This tube joins a prosthetic hand to the wearer's arm socket, holds the battery, and is the fixed half of a wrist that is turned by hand; 100 are needed a year. Heights count from the wrist's joint face. Below it, a 37 mm socket ring is held by M4 screws 24 and 41 mm down, on two opposite sides, against bars inside that fit a 31.5 mm bore; a battery sleeve of 31.2 mm goes in from below, and an M35 x 1 cap closes the end, its rim 53.7 mm down. An 8 mm connector barrel enters 7 mm down, square to those screws, with an M2.5 guard screw 50° to each side. Above the face, the hand's stub has a 28 mm bore, 17.5 mm deep. Two 24 x 2 O-rings between them give the friction, six M2.5 screw tips reach in to a radius of 12.5 mm at 10 mm up, and a 3 mm pin on a 12 mm radius, its end 15.5 mm up, limits travel to 90° each way from its middle place, which is 175° clockwise of the connector, seen from above. The joint carries 200 N of pull and 2 N m, and cables pass through it.

Nearly everything here is round and coaxial, so I turn it from 6061-T6 and mill only the stop track and spot faces. Hard anodising suits it because the stub runs on it.

The 37 mm outside and 31.5 mm bore leave a 2.75 mm wall, which is 2.0 mm under the M4 spot faces. Above the joint face the tube narrows to a 27.88 mm spigot, 17 mm tall, so it stays 0.5 mm short of the stub's ceiling.

The O-ring grooves are 24.7 mm across. In a 28 mm bore that leaves 1.65 mm for a 2 mm ring, a squeeze of 17.5%. The groove for the screw tips is 24.4 mm across: the tips clear its floor by 0.3 mm, and 1.7 mm of wall remains over the 21 mm cable bore.

The stop track is 5 mm wide for a 3 mm pin. Its cutter therefore travels 85.2° each way, and the pin touches at 90°.

The model, in build123d:

```python
"""Wrist tube. Z points up to the hand, and the wrist's joint face is at z = 69."""

import math
from build123d import *

WRIST_TRAVEL = 90
TUBE_D, TUBE_BOTTOM, TUBE_TOP = 37, 5.5, 69
TUBE_BORE, BORE_TOP = 31.5, 66.3
SPIGOT_D, SPIGOT_PLAY, SPIGOT_BORE, SPIGOT_TOP = 28, 0.12, 21, 86
KEEPER_Z = 79
GROOVE_W, KEEPER_GROOVE_D = 2.65, 24.4
ORINGS_Z, ORING_GROOVE_D = (71.9, 75.5), 24.7  # for O-rings 24x2
STOP_R, STOP_D = 12, 3
STOP_ANGLE = -85
STOP_DEPTH, STOP_TRACK_W = 2.5, 5
WRIST_THREAD = 2.5
END_CAP_H = 15.3
CAP_THREAD = 35
CAP_RELIEF = 2
COLLAR_SCREW_ANGLES = (40, 140)
JACK_Z = 62
JACK_ANGLE = 90
JACK_D = 8
ARM_SCREWS_Z, ARM_ANGLES = (28, 45), (0, 180)  # two rows of screws for the wearer's socket
ARM_HOLE = 4.2
ARM_SPOT = 8
ARM_SEAT = 17.75
BOTTOM = (Align.CENTER, Align.CENTER, Align.MIN)


def turned(profile):
    """The face of a turned part's half section, from (radius, z) points."""
    return Plane.XZ * Face(Wire.make_polygon(profile))


def radial(angle, radius, z):
    """A place on the wrist whose Z points outward."""
    return Rot(0, 0, angle) * Pos(radius, 0, z) * Rot(0, 90, 0)


ARM_SCREWS = [radial(angle, ARM_SEAT, z) for angle in ARM_ANGLES for z in ARM_SCREWS_Z]


def tube_profile():
    outer, spigot, thread, bore = TUBE_D / 2, (SPIGOT_D - SPIGOT_PLAY) / 2, CAP_THREAD / 2, TUBE_BORE / 2
    groove = lambda z, d: [(spigot, z - GROOVE_W / 2), (d / 2, z - GROOVE_W / 2), (d / 2, z + GROOVE_W / 2), (spigot, z + GROOVE_W / 2)]
    return [(bore + 0.3, TUBE_BOTTOM), (thread - 0.7, TUBE_BOTTOM), (thread, TUBE_BOTTOM + 0.7), (thread, END_CAP_H - CAP_RELIEF), (thread - 0.7, END_CAP_H - CAP_RELIEF),
            (thread - 0.7, END_CAP_H), (outer, END_CAP_H), (outer, TUBE_TOP - 0.3), (outer - 0.3, TUBE_TOP), (spigot, TUBE_TOP),
            *[point for z in ORINGS_Z for point in groove(z, ORING_GROOVE_D)], *groove(KEEPER_Z, KEEPER_GROOVE_D), (spigot, SPIGOT_TOP - 1.3), (spigot - 0.5, SPIGOT_TOP),
            (SPIGOT_BORE / 2, SPIGOT_TOP), (SPIGOT_BORE / 2, BORE_TOP), (bore, BORE_TOP), (bore, TUBE_BOTTOM + 0.3)]


def stop_track_angle():
    """Half the arc that the track's cutter follows, for the stop pin to touch its ends."""
    return WRIST_TRAVEL - math.degrees((STOP_TRACK_W - STOP_D) / 2 / STOP_R)


with BuildPart() as tube:
    revolve(turned(tube_profile()), Axis.Z)
    with BuildSketch(Plane.XY.offset(SPIGOT_TOP)):
        with BuildLine(mode=Mode.PRIVATE):
            track = CenterArc((0, 0), STOP_R, STOP_ANGLE - stop_track_angle(), 2 * stop_track_angle())
        SlotArc(track, STOP_TRACK_W)
    extrude(amount=-STOP_DEPTH, mode=Mode.SUBTRACT)
    with Locations(*ARM_SCREWS):
        Cylinder(ARM_SPOT / 2, 2, align=BOTTOM, mode=Mode.SUBTRACT)
        Hole(ARM_HOLE / 2, 5)
    with Locations(*[radial(a, TUBE_D / 2, JACK_Z) for a in COLLAR_SCREW_ANGLES]):
        Hole(WRIST_THREAD / 2, 5)
    with Locations(radial(JACK_ANGLE, TUBE_D / 2, JACK_Z)):
        Hole(JACK_D / 2 + 0.2, 5)

result = tube.part
```
